- Holds a glass pane in an instrument's bezel and keeps wiping liquid out of the screen behind it.
- Pane: 212 x 123 mm, corner radius 6 mm, 130 g. Its face should end just below the bezel's edge, which allows about 1 mm under the glass.
- Bezel ledge: flat, with an opening of 166 x 101 mm whose centre lies 3 mm above the pane's.
- Inside that opening, in the same layer, a foam frame of 165 x 100 mm sits on the display and must stay free. It is 1 mm thick, with a window of 156 x 88 mm.
- Touch film: 162 x 96 mm and 0.3 mm thick, on the pane's back, centred on that opening. It squeezes the foam frame to 0.7 mm. Its tail, also 0.3 mm thick, leaves at the lower edge, 60 mm right of the centre, and passes to the back through a notch in the ledge's opening, 24 mm wide and 2.5 mm deep.
- Room temperature, water and 70 % ethanol; finger taps of 1 N.
- No screws or clips can be seen from the front.
- 1,500 a year.

With no visible fastener, the seal has to be the fixing as well. Double-sided acrylic foam tape, 1 mm thick, does both: it seals by its bond, not by squeeze, and its softness takes up small errors in the moulded ledge and the different growth of glass and plastic.

The outside follows the pane, 212 x 123 mm. The window is 165.6 x 100.6 mm, set 3 mm up, which leaves 0.3 mm round the display's foam. That is too little for the touch film's tail, which is itself 0.3 mm thick and has to bend down there: with a plain window, the tape would cover the ledge's notch and pinch or crease the tail. So the window has a notch too, 24 mm wide and 2.7 mm deep in its lower edge, 60 mm right of the centre. It ends flush with the ledge's and gives the tail 3 mm beside the foam; 11.5 mm of border stays below it. The border is narrowest at the top, 8.2 mm, and 23 mm at the sides. That makes about 9,300 mm² of bond. The pane weighs only 1.3 N, but the squeezed foam frame also pushes it outward all the time, on about 1,800 mm². With a soft foam that presses with 5 kPa at that squeeze, this is 9 N, and at the usual 55 cm² of tape per kg the two together need about 58 cm² of the 93. So width is there for strength as well as for sealing, and a foam that presses with more than about 8 kPa would overload the bond.

It is die-cut in one closed frame, because a joint between strips would be a way in for liquid. The tape is black, so it doesn't show at the edge.

CAD program (build123d, mm):

```python
"""Glass seal. Black adhesive foam that bonds the glass to the bezel."""

from build123d import *

GLASS_W = 212
GLASS_D = 123
GLASS_R = 6
TAPE_T = 1
SCREEN_Y = 3
TAIL_X = 60
PANEL_W = 165
PANEL_D = 100
TAPE_WINDOW = (PANEL_W + 0.6, PANEL_D + 0.6, 0.8)


def slab(w, d, r, start, end, taper=0, at=(0, 0), on=Plane.XY, mode=Mode.ADD):
    """A rounded pad or pocket from z = start to z = end, narrowing on its way."""
    with BuildSketch(on.offset(start)) as outline:
        with Locations(at):
            RectangleRounded(w, d, r)
    face = outline.sketch.face() if end > start else -outline.sketch.face()
    extrude(face, abs(end - start), taper=taper, mode=mode)


with BuildPart() as seal:
    slab(GLASS_W, GLASS_D, GLASS_R, 0, TAPE_T)
    slab(*TAPE_WINDOW, 0, TAPE_T, at=(0, SCREEN_Y), mode=Mode.SUBTRACT)
    slab(24, 6, 1, 0, TAPE_T, at=(TAIL_X, SCREEN_Y - PANEL_D / 2), mode=Mode.SUBTRACT)  # for the touch film's tail, flush with the ledge's notch

result = seal.part
```
